Above the front axle of a small robot car, this piece holds the upper ends of both kingpins. Taking the point midway between the kingpins as datum, with y to the rear, brass sleeves of 4.44 mm diameter turn in it at (±28, 0) mm, entering from below. M3 posts from the plate underneath meet it at (±18.5, 0) and (0, 10), and their screws go in from above. The inner side of each tyre stays 18 mm from its kingpin's axis as it steers. Each sleeve pushes sideways with up to 100 N, in any direction, and the car is used indoors. The yearly need is 2,000.

The piece only has to tie five points together in one plane, so it is flat: 4 mm acrylic, laser-cut, with no tool to pay for.

It is a 73 x 17 mm slot shape. The end arcs are centred on the kingpins, which leaves 6.25 mm of material round the outer side of each hole and keeps the ends 9.5 mm from the tyres at every steering angle. A 12 mm lobe reaches back to the third post, which stops the bridge from rocking fore and aft over the two posts in line. Fillets of 8 mm blend the lobe in, because acrylic cracks from sharp inside corners.

The kingpin holes are drilled and reamed to 4.5 mm, for 0.06 mm of running clearance. At 100 N the sleeve presses on the 3.7 mm that the chamfer leaves with 100 / (4.44 x 3.7) = 6.1 MPa. A 0.3 mm chamfer on the lower side leads the sleeves in. The post holes are 3.2 mm, close on M3, so that the posts place the bridge.

The part in build123d (millimetres):

```python
"""Bridge, drawn upside down: its chamfered face, z = 4, looks down in the car."""

from build123d import *

RIGHT, LEFT = SIDES = (-1, 1)
M3_CLOSE = 3.2
LEAD_IN = 0.3
KINGPIN_X = 28
PLATE_T = 4


def pairs(*spots):
    """Each spot and its mirror image across the centre line."""
    return [(side * x, y) for x, y in spots for side in SIDES]


def near(sketch, spots):
    """The sketch's corners at these spots."""
    return [sketch.vertices().sort_by_distance((x, y, 0))[0] for x, y in spots]


POST_X = 18.5
POST_BACK = 10  # a third post, behind the axle, braces the bridge fore and aft
BRIDGE_HOLES = pairs((POST_X, 0)) + [(0, POST_BACK)]
BRIDGE_SIZE = (73, 17)
BRIDGE_LOBE_D, BRIDGE_LOBE_BLEND = 12, 8  # round the third post
PIVOT_D = 4.5


def bridge_sketch():
    with BuildSketch() as bridge:
        SlotOverall(*BRIDGE_SIZE)
        with Locations((0, POST_BACK)):
            Circle(BRIDGE_LOBE_D / 2)
        fillet(near(bridge, pairs((BRIDGE_LOBE_D / 2, BRIDGE_SIZE[1] / 2))), BRIDGE_LOBE_BLEND)
        with Locations(*BRIDGE_HOLES):
            Circle(M3_CLOSE / 2, mode=Mode.SUBTRACT)
    return bridge.sketch


with BuildPart() as bridge:
    extrude(bridge_sketch(), PLATE_T)
    with Locations(*[(side * KINGPIN_X, 0, PLATE_T) for side in SIDES]):
        CounterSinkHole(PIVOT_D / 2, PIVOT_D / 2 + LEAD_IN, counter_sink_angle=90)

result = bridge.part
```
